- The wearing surface under the foot of a compression stocking. It saves the thin knit sole and keeps a standing wearer from slipping on a smooth floor.
- It lies on a one-piece knit sole, 0.5 mm thick. Sole and tread together may be 2 mm at most.
- Datum: the floor near the back of the heel, x toward the toes. The foot runs from x = −7 to 263. It is about 70 mm wide at the heel, 102 mm at the ball (x = 195) and 42 mm at x = 246.
- Air panels end on both sides of the foot, with their edges about 6 mm above the floor at the ball. The tread must stay below them.
- The sole stretches across the foot as the chambers fill. The tread must not hinder it.
- No seam where the wearer stands.
- Indoor floors, hand wash at 30 °C; 20 a year.

Grip, wear and free stretch are wanted in 1.5 mm or less. A 1 mm stretch terry with grip dots does this and brings the whole sole to 1.5 mm. The terry stretches much further than the knit above it, so it takes no hoop load.

The piece runs from about x = 5 to x = 258. That covers all that stands on the floor, and both ends lie where heel and toe already curve upward. Its sides also turn up round the foot, to about 5 mm above the floor at the ball. The whole rim, where it is zigzagged to the sole, is therefore clear of the ground: the wearer doesn't stand on the thread, and the floor doesn't wear it.

The edge follows the panels' lower edges but stays below them. The tread is cut flat and set on a form of the foot for sewing.

CAD program (build123d, mm):

```python
"""Tread. Wear sole of long-stretch terry with grip dots, which takes no hoop load. It is zigzagged on round its rim, above the floor"""

import functools
import math
from build123d import *

LAST = [
    (101, 410, -40, 396, -56, 56, -12, 0, 0, 2.1, 2.1),
    (100, 396, -40, 373, -57, 57, -12, 0, 0, 2.1, 2.1),
    (97, 336, -40, 326, -57, 58, -6, 0, 0, 2.2, 2.1),
    (94, 280, -35, 278, -54, 55, -2, 0, 0, 2.2, 2.1),
    (89, 222, -22, 220, -45, 46, -4, 0, 0, 2.2, 2.1),
    (85, 166, -8, 156, -36, 37, -6, 0, 0, 2.1, 2.0),
    (87, 140, -6, 122, -34, 34, -4, 0, 5, 2.0, 2.0),
    (93, 121, -4, 88, -35, 33, -1, 0, 10, 2.0, 2.0),
    (97, 106, -5, 56, -36, 33, 0, 0, 10, 2.0, 2.0),
    (103, 96, -7, 26, -36, 34, 0, 0, 5, 2.0, 2.3),
    (110, 90, 5, 6, -36, 35, 0, 0, -5, 2.0, 2.8),
    (120, 84, 38, 2, -34, 36, 0, 0, -20, 2.0, 3.6),
    (136, 76, 92, 3, -33, 42, 0, 8, -30, 1.9, 3.4),
    (164, 57, 142, 3, -38, 52, 0, 10, -35, 1.8, 3.4),
    (202, 37, 188, 2, -45, 57, 4, 10, -20, 2.2, 3.4),
    (226, 28, 220, 1.6, -45, 32, -12, -4, -15, 2.3, 3.2),
    (247, 22, 245, 2.5, -43, -1, -24, -22, -5, 2.3, 2.8),
    (259, 16, 258, 5, -39, -18, -28, -28, 0, 2.2, 2.2),
    (263, 10.6, 263, 10.4, -33, -26, -29, -29, 0, 2.0, 2.0),
]
KNIT = 0.5
TREAD_ROWS, TREAD_T, TREAD_EDGE = (10, 17), 1, [148, 137, 131, 129, 128, 128, 128, 130]  # the wear sole: its rows, its thickness and its edge's angle at each row


def blend(values, row):
    """The value between two rows, on a smooth curve through all of them."""
    k = max(0, min(int(row), len(values) - 2))
    t, b, c = row - k, values[k], values[k + 1]
    a = values[k - 1] if k else 2 * b - c
    d = values[k + 2] if k + 2 < len(values) else 2 * c - b
    return b + t * (c - a + t * (2 * a - 5 * b + 4 * c - d + t * (3 * (b - c) + d - a))) / 2


def steps(a, b, count):
    return [a + (b - a) * k / count for k in range(count + 1)]


@functools.cache
def station(row):
    return [blend(column, row) for column in zip(*LAST)]


@functools.cache
def on_last(row, angle):
    xf, zf, xb, zb, inner, outer, yf, yb, widest, nf, nb = station(row)
    c, s = math.cos(math.radians(angle)), math.sin(math.radians(angle))
    n = (nf + nb + (nf - nb) * c) / 2
    r = (abs(c) ** n + abs(s) ** n) ** (-1 / n)
    c, s, middle = r * c, r * s, (inner + outer) / 2
    f = (1 + c + widest / 100 * (1 - c * c)) / 2
    y = middle - s * (outer - inner) / 2 + (1 - s * s) * (yb + (yf - yb) * f - middle)
    return Vector(xb + (xf - xb) * f, y, zb + (zf - zb) * f)


def downward(row, angle):
    return on_last(row + 0.1, angle) - on_last(row - 0.1, angle)


@functools.cache
def normal(row, angle):
    return (on_last(row, angle + 1) - on_last(row, angle - 1)).cross(downward(row, angle)).normalized()


@functools.cache
def outward(row, angle):
    """The step, within the row's section, that goes 1 mm off the last."""
    xf, zf, xb, zb = station(row)[:4]
    square, n = Vector(zf - zb, 0, xb - xf).normalized(), normal(row, angle)
    flat = n - square * n.dot(square)
    return flat / flat.dot(flat)


def above(row, angle, height):
    return on_last(row, angle) + outward(row, angle) * height


def aside(row, angle, mm):
    """The angle that lies so many millimetres further round."""
    for step in [mm / 4] * 4:
        angle += 2 * step / (on_last(row, angle + 1) - on_last(row, angle - 1)).length
    return angle


def patch(rows, edges, base, lift, count, fit=0.04):
    """A face over those rows and between the two angles edges(row). It lies lift above base, which is a height or a function of the place."""
    height = base if callable(base) else lambda row, angle: base
    return Face.make_surface_from_array_of_points([[above(row, a, height(row, a) + lift) for a in steps(*edges(row), count)] for row in rows], tol=fit, min_deg=3)


def layer(rows, edges, base, under, over, count, fit=0.04):
    """The cloth between two such faces, which keep within fit of their points."""
    inside, outside = (patch(rows, edges, base, lift, count, fit) for lift in (under, over))
    rim = [Face.make_surface_from_curves(a, b) for a, b in zip(inside.edges(), outside.edges())]
    return Solid(Shell([inside, outside, *rim])).fix()


def rows_of(first, last, each=6):
    return steps(first, last, round(each * (last - first)))


CLOSE_FIT = 0.01


def tread_edges(grow=0):
    """The tread's edges at a row, moved outward by grow."""
    def edges(row):
        angle = blend(TREAD_EDGE, row - TREAD_ROWS[0])
        return aside(row, angle, -grow), aside(row, 360 - angle, grow)

    return edges


with BuildPart() as part:
    add(layer(rows_of(*TREAD_ROWS, 8), tread_edges(), KNIT, 0, TREAD_T, 36, CLOSE_FIT))

result = part.part
```
